An aluminium C-shaped arm of an X-ray stand slides on steel rollers that run in a 24 mm deep groove in each of its two flanks. The groove's inner wall is convex, with a radius of 668 mm, and needs a running surface that the rollers don't dent. Rollers are 40 mm in diameter and 18 mm wide, and run from 2 to 20 mm below the flank. There is 2.1 mm between wall and roller.

Angles count along the arm from its middle: the rollers touch this wall from −54° to 68.5°. Each presses with up to 4 kN. The wall is bare, milled 6063 alloy, and disinfectant may run into the groove. One surface is needed per flank, so 300 a year.

A 40 mm steel roller at 4 kN presses on bare aluminium with about 480 MPa, well past what 6063 bears. On steel the pressure rises to some 670 MPa, which hard-rolled 301 spring strip carries. It is stainless, so disinfectant does no harm, and needs no heat treatment that could warp a long thin piece.

The strip is 2 mm thick, which leaves 0.1 mm for an adhesive bed. It is 22 mm wide, so it reaches past both edges of the roller and still lies inside the groove. It spans 139°, about 1.62 m, and runs on at least 8° past the last contact at each end.

It is laser-cut from hard strip and rolled to a 668.1 mm inside radius. A flat strip would spring its ends off a convex wall and load the bond for good. There are no holes, so nothing interrupts the rollers' path.

CAD program (OpenSCAD, mm):

```openscad
// Inner strip, about the groove's centre of curvature. z runs across its width, from one long edge.
// It is drawn from 0 to 139 degrees: its end at -62 degrees on the arm lies on +x here.

$fn = 720;

TRACK = [668, 712.5];
STRIP_T = 2;
STRIP_W = 22;
BOND = 0.1;
STRIP_SPAN = [-62, 77];

inside = TRACK[0] + BOND;
thickness = STRIP_T;
span = STRIP_SPAN[1] - STRIP_SPAN[0];

rotate_extrude(angle = span)
    translate([inside, 0])
        square([thickness, STRIP_W]);
```
